This arm turns a motorcycle's gearbox shaft when the gear pedal's rod pushes or pulls it. The shaft is 12 mm over 30 serrations, 11 mm at their roots, with a groove of 9.5 mm diameter centred 8 mm outboard of the arm's inner end face, which is the datum. The rod's ball joint is 9 mm wide with a 6 mm bore. Its centre lies 39.5 mm outboard of the datum and 34 mm from the shaft's axis, and a 3 mm lock nut sits between joint and arm. The rod's force reaches 590 N either way, square to the arm. The arm must have no play on the shaft and must not work its way off. Demand is 600 a year.

The rod runs well outboard of the shaft, so the arm is cranked. A hub 16 mm long grips the serrations, and a slanting neck leads out to a 6 mm pad, whose face is 32 mm from the datum. The nut and half the joint make up the other 7.5 mm.

A 1.5 mm slit opens the broached bore, and an M6 screw across it closes the hub on the shaft. The screw's axis is 7.8 mm from the shaft's, so its near side is at 4.8 mm, inside the 6 mm radius of the serrations. It lies in the groove and keeps the arm on even if it loosens.

At the hub the neck is about 8 mm thick and nearly 18 mm deep. There 590 N × 34 mm = 20 N·m gives about 50 MPa in bending, which 6061-T6 carries easily. The arm is milled from a block, broached, slit, tumbled and anodised black.

CAD program (CadQuery, mm):

```python
"""Gearbox arm."""

import math

import cadquery as cq

M6_CLEAR = 6.6
ARM_H, ARM_TIP_H, ARM_W, ARM_PAD = 18, 12, 16, (26, 32)
ARM_BACK, ARM_KNEE, ARM_TIP, ARM_HOLE = 15.5, -10, -40, -34
ARM_CORNERS = [(0, ARM_BACK, 1.5), (0, ARM_KNEE, 1.5), (5, ARM_KNEE, 4), (ARM_PAD[0], -26, 5), (ARM_PAD[0], ARM_TIP, 0.5),
               (ARM_PAD[1], ARM_TIP, 0.5), (ARM_PAD[1], -24, 6), (ARM_W, -8.5, 5), (ARM_W, ARM_BACK, 1.5)]
SPLINE_D, SPLINE_BORE, SPLINE_TEETH = 12, 11, 30  # 12 mm serrated shift shaft
PINCH = (8, 7.8)  # the M6 screw passes through the shaft's groove, 1.2 mm under its teeth, and keeps the arm on
SLIT_W = 1.5


def spline_points():
    points = []
    for i in range(2 * SPLINE_TEETH):
        r = (SPLINE_BORE if i % 2 else SPLINE_D) / 2
        a = math.radians(i * 180 / SPLINE_TEETH)
        points.append((r * math.cos(a), r * math.sin(a)))
    return points


def arm_plan():
    plan = (
        cq.Workplane("XY", origin=(0, 0, -ARM_H / 2))
        .polyline([c[:2] for c in ARM_CORNERS])
        .close()
        .extrude(ARM_H)
    )
    for x, y, r in ARM_CORNERS:
        plan = plan.edges("|Z").edges(cq.selectors.NearestToPointSelector((x, y, 0))).fillet(r)
    return plan


side = (
    cq.Workplane("YZ")
    .polyline([(ARM_TIP, -ARM_TIP_H / 2), (ARM_KNEE, -ARM_H / 2), (ARM_BACK, -ARM_H / 2),
               (ARM_BACK, ARM_H / 2), (ARM_KNEE, ARM_H / 2), (ARM_TIP, ARM_TIP_H / 2)])
    .close()
    .extrude(ARM_PAD[1])
)
spline = cq.Workplane("YZ").polyline(spline_points()).close().extrude(ARM_PAD[1])
slit = cq.Workplane("YZ").center(ARM_BACK / 2, 0).rect(ARM_BACK, SLIT_W).extrude(ARM_PAD[1])
tip_hole = cq.Workplane("YZ").center(ARM_HOLE, 0).circle(6 / 2).extrude(ARM_PAD[1])

pinch = cq.Workplane("XY", origin=(*PINCH, -ARM_H / 2))

arm = (
    arm_plan()
    .intersect(side)
    .cut(spline)
    .cut(slit)
    .cut(tip_hole)
    .cut(pinch.circle(M6_CLEAR / 2).extrude(ARM_H / 2))
    .cut(pinch.circle(6 / 2).extrude(ARM_H))
)

result = arm
```
